- Front of a robot's elbow: carries the forearm and encloses its gears in oil.
- Datum: x along the forearm axis, y left, z up; x = 0 above the elbow axis. Sizes in mm.
- Housing joint at x=60, y -104 to 132, z -106 to 174. M8 at (y,z): (-91,30) (-91,84) (-72,138) (0,160) (85,156) (116,123) (119,50) (118,-10) (92,-72) (30,-93) (-46,-85) (-87,-38). Dowels 6: (-91,102) (118,-28).
- Forearm bearings: 125 outside, shoulders x=189 and 232. Seal 130x12 at x=275. Gear wheels on the same axis: 170 across, x=72 to 86 and 128 to 152.
- Countershaft at (40.6,87): bush 50x12 from x=156, 0.3 off centre; wheel 146 across, x=90 to 104. Its bridge seats at x=124: M8 ±56, dowels ±40, square to the radius.
- Stop plate at y=-108: dowels 16 at (x,z) (170,-43), round, and (214,-43), a diamond pin that bears upright only; M10 at (98,-38) (122,-52) (192,-43). Blow 19 kN: upright midway between the dowels, or level 18 mm above them.
- Cable bracket at z=-83: M6 at x=235 and 265.
- Forearm's zero gauge: 4 mm hole at (267,61,-61), toward the axis.
- 400 yearly.

This is a closed, tapering shell with seats on several sides, and its weight hangs on the elbow. Sand-cast A356 suits that at 400 a year. It is cast nose up over one core, with walls of about 9 mm and bosses at the screws.

Both bearing seats and the countershaft's bush seat open toward the joint or the nose, so they are bored along x. A 150 mm milled bore gives the counter wheel 1.9 mm all round; a cast wall could not be trusted that close.

The stop's blow goes into two 16 mm dowels, seated 20 mm deep. An upright blow passes midway between them: 9,500 / (16 x 20) = 30 MPa. A level blow falls on the round dowel, with 7.8 kN of twist from its offset: 20.5 kN, or 64 MPa. The M10 screws only clamp.

Filler, level and drain holes are tapped in the walls. Two side pads are tapped M6.

The part in CadQuery (millimetres):

```python
"""Gear case."""

import math
import cadquery as cq

X, Y, Z = cq.Vector(1, 0, 0), cq.Vector(0, 1, 0), cq.Vector(0, 0, 1)
O = cq.Vector(0, 0, 0)
STOCK = 3
LEAD_IN = 0.5
PITCH = {3: 0.5, 4: 0.7, 5: 0.8, 6: 1, 8: 1.25, 10: 1.5, 12: 1.75, 16: 2}
GAUGE_HOLE, GAUGE_DEPTH = 4, 4  # a two-pin gauge enters one on each side of a joint when the axis stands at zero
# gears: module, teeth, profile shift
PINION_4 = (1.25, 14, 0.5)
COUNTER_WHEEL = (1.25, 116, -0.5)
REAR_PINION = (1.5, 16, 0.3)
REAR_WHEEL = (1.5, 112, -0.3)
# rings: outside diameter, width
TUBE_BEARING = (125, 29)
COUNTER_BEARING = (42, 12)
TUBE_SEAL = (130, 12)
SPLIT = 60
NOSE_END = 275
HOUSING_WALL = 8
CASE_SEAM = (-104, 132, -106, 174, (92, 80, 70, 70))
GEAR_CASE = [(SPLIT - STOCK, *CASE_SEAM), (108, -102, 130, -104, 171, (92, 80, 76, 70)),
             (166, -94, 99, -96, 148, (90, 88, 70, 66)), (202, -82, 82, -84, 110, (78, 78, 66, 66)), (258, -74, 74, -74, 84, (70, 70, 70, 70))]
NOSE = [(0, 160), (182, 160), (172, NOSE_END + STOCK), (0, NOSE_END + STOCK)]
CASE_SCREWS = [(-91, 30), (-91, 84), (-72, 138), (0, 160), (85, 156), (116, 123), (119, 50), (118, -10), (92, -72), (30, -93), (-46, -85), (-87, -38)]
CASE_DOWELS = [(-91, 102), (118, -28)]
WHEEL_ROOM = 2  # milled round the counter wheel
CASE_PADS = [(92, 134, 108), (96, 134, -18)]
DRAIN_SLANT, DRAIN_BOSS = -60, [(-30, -14, 0.8, -14, 14, 4), (13, -14, -0.3, -12, 12, 4)]
CASE_PLUG, CASE_DRAIN = (84, -40, 170), cq.Vector(136, 76.5, -93.5)
DRAIN_WAY = cq.Vector(0, math.cos(math.radians(DRAIN_SLANT)), math.sin(math.radians(DRAIN_SLANT)))
CASE_CHEEK = [(104, 100, 129.5, -20, 104, 5), (122, 100, 129, -6, 92, 5), (164, 86, 100, 0, 84, 5)]  # it stands out between the two pads
CASE_LEVEL = (84, -101, 57)
NOSE_MARK = (267, 61, -61)
MARK_WAY = (Y - Z).normalized()
CASE_FLOOR, TUBE_SEATS = 156, (189, 232)
COUNTER_Y = PINION_4[0] * (PINION_4[1] + COUNTER_WHEEL[1]) / 4
COUNTER_REACH = REAR_PINION[0] * (REAR_PINION[1] + REAR_WHEEL[1]) / 2
COUNTER = cq.Vector(0, COUNTER_Y, math.sqrt(COUNTER_REACH**2 - COUNTER_Y**2))  # the countershaft's centre
BRIDGE_SEAT = 124
BRIDGE_SCREW = 56
BRIDGE_DOWEL = 40
BRIDGE_WAY = COUNTER.cross(X).normalized()
MESH_BUSH = (50, COUNTER_BEARING[1])
MESH_THROW = 0.3
COUNTER_TEETH = (90, 104)
STOP_SEAT = -108
STOP_SCREWS = [(98, -38), (122, -52), (192, -43)]
STOP_DOWELS, STOP_DOWEL, STOP_DOWEL_SEAT = [(170, -43), (214, -43)], 16, 20  # an upright blow passes between them
NOSE_BRACKET = cq.Vector(250, 0, -83)
BRACKET_SPAN = 30


def plane(point, way):
    return cq.Plane(point, Y if abs(way.x) > 0.9 else X, way)


def pair(centre, way, span):
    return [centre - way * (span / 2), centre + way * (span / 2)]


def oblong(x, y0, y1, z0, z1, radii):
    """A rounded rectangle across the X axis."""
    a, b, c, d = radii if isinstance(radii, tuple) else (radii,) * 4
    k = 1 - math.sqrt(0.5)
    return (
        cq.Workplane("YZ", origin=(x, 0, 0))
        .moveTo(y0, z0 + a)
        .threePointArc((y0 + k * a, z0 + k * a), (y0 + a, z0))
        .lineTo(y1 - b, z0)
        .threePointArc((y1 - k * b, z0 + k * b), (y1, z0 + b))
        .lineTo(y1, z1 - c)
        .threePointArc((y1 - k * c, z1 - k * c), (y1 - c, z1))
        .lineTo(y0 + d, z1)
        .threePointArc((y0 + k * d, z1 - k * d), (y0, z1 - d))
        .close()
        .val()
    )


def lofted(rows):
    return cq.Workplane(obj=cq.Solid.makeLoft([oblong(*row) for row in rows], True))


def spun(profile, way=X, points=(O,)):
    """Revolves a profile of (diameter, height) at each point."""
    across = plane(O, way).xDir
    turned = cq.Workplane()
    for point in points:
        turned.add(
            cq.Workplane(cq.Plane(point, across, across.cross(way)))
            .polyline([(d / 2, h) for d, h in profile])
            .close()
            .revolve(360, (0, 0, 0), (0, 1, 0))
        )
    return turned


def rods(way, points, d, start, end):
    cylinders = cq.Workplane()
    for point in points:
        cylinders.add(cq.Workplane(plane(cq.Vector(point) + way * start, way)).circle(d / 2).extrude(end - start))
    return cylinders


def skim(way, point, width, height, over=STOCK + 2):
    """The stock above an open face."""
    return cq.Workplane(plane(point, way)).rect(width, height).extrude(over)


def tap(way, points, m, depth, port=0):
    """Tapped holes. With `port` the core hole runs on to that depth."""
    core = port or depth + 2 * PITCH[m]
    core_d = m - PITCH[m]
    return spun([(0, 0), (m, 0), (m, -depth), (core_d, -depth), (core_d, -core), (0, -core)], way, points)


def gear_case_skin():
    start = SPLIT - STOCK
    skin = (
        lofted(GEAR_CASE)
        .union(spun(NOSE))
        .union(lofted(CASE_CHEEK))
        .union(lofted(DRAIN_BOSS).rotate((0, 0, 0), (1, 0, 0), DRAIN_SLANT).translate(CASE_DRAIN))
    )
    for x, y, z in CASE_PADS:
        skin = skin.union(lofted([(start, y - 30, y + 3, z - 17, z + 17, 5), (x + 16, y - 30, y + 1.5, z - 14, z + 14, 5)]))
    skin = skin.union(lofted([(start, STOP_SEAT - 4.8, -50, -68, -18, 5), (232, STOP_SEAT - 1.5, -50, -64, -22, 5)]))
    for y in (-30, 12, 54):
        skin = skin.union(lofted([(120, y - 12, y + 12, 100, 160, 8), (182, y - 10, y + 10, 100, 140, 8)]))
    return skin


def gear_case_room():
    wall = HOUSING_WALL + 1
    rows = [(x, y0 + wall, y1 - wall, z0 + wall, z1 - wall, tuple(r - wall for r in radii)) for x, y0, y1, z0, z1, radii in GEAR_CASE[:3]]
    bosses = [(0, y, z) for y, z in CASE_SCREWS + CASE_DOWELS + [(STOP_SEAT + 16, STOP_SCREWS[0][1])]]
    cored = TUBE_BEARING[0] - 15
    return (
        lofted([(SPLIT - 45, *rows[1][1:]), *rows])
        .cut(cq.Workplane("YZ", origin=(CASE_FLOOR - 1, 0, 0)).rect(500, 500).extrude(50))
        .cut(rods(X, bosses, 22, SPLIT - STOCK, CASE_FLOOR))
        .cut(rods(X, pair(COUNTER, BRIDGE_WAY, 2 * BRIDGE_SCREW - 12), 38, BRIDGE_SEAT - 2, CASE_FLOOR))
        .union(spun([(0, SPLIT - 20), (178, SPLIT - 20), (176, CASE_FLOOR - 1), (cored, CASE_FLOOR - 1),
                     (cored, NOSE_END), (cored - 3, NOSE_END + 40), (0, NOSE_END + 40)]))
    )


case = gear_case_skin().cut(gear_case_room())

# the joint face and the seats behind it
wheel_d = round(COUNTER_WHEEL[0] * (COUNTER_WHEEL[1] + 2 + 2 * COUNTER_WHEEL[2])) + 2 * WHEEL_ROOM
bridge = COUNTER + X * BRIDGE_SEAT
case = (
    case.cut(skim(-X, (SPLIT, 12, 34), 264, 294))
    .cut(rods(X, [COUNTER], wheel_d, SPLIT, COUNTER_TEETH[1] + WHEEL_ROOM))
    .cut(rods(X, [O], TUBE_BEARING[0], CASE_FLOOR - 2, TUBE_SEATS[0]))
    .cut(rods(X, [COUNTER + BRIDGE_WAY * MESH_THROW], MESH_BUSH[0], CASE_FLOOR - 2, CASE_FLOOR + MESH_BUSH[1]))
    .cut(rods(-X, [COUNTER + X * (CASE_FLOOR + COUNTER_BEARING[1])], 35, 0, -1.5))
    .cut(rods(-X, pair(bridge, BRIDGE_WAY, 2 * BRIDGE_SCREW - 12), 42, 0, 3))
    .cut(tap(-X, pair(bridge, BRIDGE_WAY, 2 * BRIDGE_SCREW), 8, 16))
    .cut(rods(-X, pair(bridge, BRIDGE_WAY, 2 * BRIDGE_DOWEL) + [(SPLIT, y, z) for y, z in CASE_DOWELS], 6, 0, -11))
    .cut(tap(-X, [(SPLIT, y, z) for y, z in CASE_SCREWS], 8, 22))
)

# the nose, bored for the tube's bearing and seal, each with a lead-in
bearing_d, seal_d, seal_seat = TUBE_BEARING[0], TUBE_SEAL[0], NOSE_END - TUBE_SEAL[1]
case = case.cut(skim(X, (NOSE_END, 0, 0), 184, 184)).cut(
    spun([
        (0, TUBE_SEATS[1]),
        (bearing_d, TUBE_SEATS[1]),
        (bearing_d, seal_seat - LEAD_IN),
        (bearing_d + 2 * LEAD_IN, seal_seat),
        (seal_d, seal_seat),
        (seal_d, NOSE_END - LEAD_IN),
        (seal_d + 2 * LEAD_IN, NOSE_END),
        (0, NOSE_END),
    ])
)

# the side pads and the stop's seat
case = (
    case.cut(rods(Y, CASE_PADS, 22, 0, 4))
    .cut(tap(Y, CASE_PADS, 6, 8))
    .cut(skim(-Y, (145, STOP_SEAT, -43), 180, 56, over=6))
    .cut(rods(-Y, [(x, STOP_SEAT, z) for x, z in STOP_DOWELS], STOP_DOWEL, 0, -(STOP_DOWEL_SEAT + 1)))
    .cut(tap(-Y, [(x, STOP_SEAT, z) for x, z in STOP_SCREWS], 10, 18))
)

# the bracket's seat under the nose
bracket_pocket = (
    cq.Workplane("YZ", origin=(NOSE_END, 0, NOSE_BRACKET.z - 12))
    .rect(84, 24)
    .extrude(-54)
    .edges("|X")
    .fillet(11)
)
case = case.cut(bracket_pocket).cut(tap(-Z, pair(NOSE_BRACKET, X, BRACKET_SPAN), 6, 12))

# oil ports and the gauge hole
case = (
    case.cut(rods(Z, [CASE_PLUG], 20, 0, 8))
    .cut(tap(Z, [CASE_PLUG], 12, 13, port=18))
    .cut(rods(-Y, [CASE_LEVEL], 20, 0, 4))
    .cut(tap(-Y, [CASE_LEVEL], 12, 13, port=18))
    .cut(rods(DRAIN_WAY, [CASE_DRAIN], 12, 3, 3 - 22))
    .cut(rods(MARK_WAY, [NOSE_MARK], GAUGE_HOLE, 1, -GAUGE_DEPTH))
)

result = case
```
